Two of these, one each side, form the backbone of a climbing robot's torso, from the waist axis up to the arms and head. Heights are from the waist axis.

- At 0: a 39.96 mm pilot, 4 deep, and eight M6 screws on a 62 mm circle.
- At 270: an arm socket with the same pilot, and six M6 screws on a 92 mm circle. The top and bottom ones need threads here. The other four pass on into tie rods.
- At 207: one M6 tie rod screw on the centre line.
- At 332: a cross beam on top, with two M5 screws 36 apart.
- Covers: M4 screws front and back at 45, 192 and 260, on faces 100 mm apart, and two M4 on an 86 mm circle about the waist, 45° either side of straight down.

Drive torque peaks at 450 N·m, and one plate may take it all. 100 a year.

The part carries bending in its own plane, which suits a flat plate on edge. I laser-cut it from 8 mm 6061-T6, then bore the two 40 mm pilots on the mill, since they centre the arm and set its distance from the waist. The plate's flat face keeps it square. Screw holes follow in a jig.

The plate is 100 mm wide, as the covers ask, and rounded at the foot round the waist axis. It narrows to 60 at the top for the beam. Eight millimetres takes M4 and M5 threads in the edges, which saves brackets for covers and beam.

Two 56 mm square windows with 14 mm corners save weight. Across a window the section modulus is 8 × (100³ − 56³) / 12 / 50 = 11,000 mm³. Even the full 450 N·m then bends it to only 41 MPa, and to about 55 where the cover screws' threads cut into the edges.

Plain holes serve the waist screws and tie rods. The socket's top and bottom screws and the two M4 screws at the foot are threaded into the plate's face.

CAD program (CadQuery, mm):

```python
"""Spine plate. The origin is on the arm socket's axis, 270 above the waist axis; x runs up the plate, and z = 0 is its inner face."""

import math
import cadquery as cq

DRILL_POINT = 0.3  # height of a drill's point, of its diameter
PITCH = {4: 0.7, 5: 0.8}
CLEAR = {6: 6.6}
OUTPUT_CIRCLE, OUTPUT_SCREWS = 62, 8
SPINE = 270  # from the waist to the shoulder line
SHELL_SCREWS = (-225, -78, -10)
SPINE_THICK = 8
SPINE_HALF = 50
SPINE_TOP = 62
YOKE_BEAM_DEPTH = 60
SOCKET_CIRCLE = 92
SPINE_PILOT = 40
SPINE_SPACER_AT, SPINE_WINDOWS = -63, (-192, -102)  # the harness is tied to this spacer
HIP_SCREW_CIRCLE, HIP_SCREW_ANGLES = 86, (135, 225)
TIE_ANGLES = (60, 120, 240, 300)  # the screws of a shoulder socket that go on into tie rods
YOKE_BEAM_SCREWS = (-18, 18)


def around(circle, angles, x=0):
    """Points on a bolt circle centred at (x, 0)."""
    return [(x + circle / 2 * math.cos(math.radians(a)), circle / 2 * math.sin(math.radians(a))) for a in angles]


def tapped(workplane, points, screw, thread):
    """Tools for blind tapped holes; the workplane's normal points out of the metal."""
    core = round(screw - PITCH[screw], 2)
    depth = thread + 2.5 * PITCH[screw]
    tool = (
        cq.Workplane("XZ")
        .polyline([(0, 0.5), (screw / 2, 0.5), (screw / 2, -thread), (core / 2, -thread), (core / 2, -depth), (0, -depth - DRILL_POINT * core)])
        .close()
        .revolve(360, (0, 0, 0), (0, 1, 0))
        .val()
    )
    return workplane.pushPoints(points).eachpoint(lambda loc: tool.moved(loc), useLocalCoordinates=True)


def make_spine_plate():
    t = SPINE_THICK
    plate = (
        cq.Workplane("XY")
        .polyline([
            (-SPINE - SPINE_HALF, -SPINE_HALF),
            (SPINE_TOP - 24, -SPINE_HALF),
            (SPINE_TOP, -YOKE_BEAM_DEPTH / 2),
            (SPINE_TOP, YOKE_BEAM_DEPTH / 2),
            (SPINE_TOP - 24, SPINE_HALF),
            (-SPINE - SPINE_HALF, SPINE_HALF),
        ])
        .close()
        .extrude(t)
        .edges("|Z and (not <X) and (not >X)").fillet(20)
        .edges("|Z and <X").fillet(SPINE_HALF - 1)
    )
    windows = (
        cq.Workplane("XY")
        .pushPoints([(u, 0) for u in SPINE_WINDOWS])
        .rect(56, 56)
        .extrude(t)
        .edges("|Z").fillet(14)
    )
    plate = plate.cut(windows)

    output_angles = [(k + 0.5) * 360 / OUTPUT_SCREWS for k in range(OUTPUT_SCREWS)]
    clearance = around(OUTPUT_CIRCLE, output_angles, -SPINE) + [(SPINE_SPACER_AT, 0)] + around(SOCKET_CIRCLE, TIE_ANGLES)
    holes = (
        (SPINE_PILOT, [(-SPINE, 0), (0, 0)]),
        (CLEAR[6], clearance),
        (4, around(HIP_SCREW_CIRCLE, HIP_SCREW_ANGLES, -SPINE)),
        (6, around(SOCKET_CIRCLE, (0, 180))),
    )
    for d, points in holes:
        plate = plate.cut(cq.Workplane("XY", origin=(0, 0, -1)).pushPoints(points).circle(d / 2).extrude(t + 2))

    top = cq.Workplane("YZ", origin=(SPINE_TOP, 0, t / 2))
    left = cq.Workplane("ZX", origin=(0, SPINE_HALF, t / 2))
    right = cq.Workplane("XZ", origin=(0, -SPINE_HALF, t / 2))
    return (
        plate
        .cut(tapped(top, [(y, 0) for y in YOKE_BEAM_SCREWS], 5, 11))
        .cut(tapped(right, [(u, 0) for u in SHELL_SCREWS], 4, 10))
        .cut(tapped(left, [(0, u) for u in SHELL_SCREWS], 4, 10))
    )


result = make_spine_plate()
```
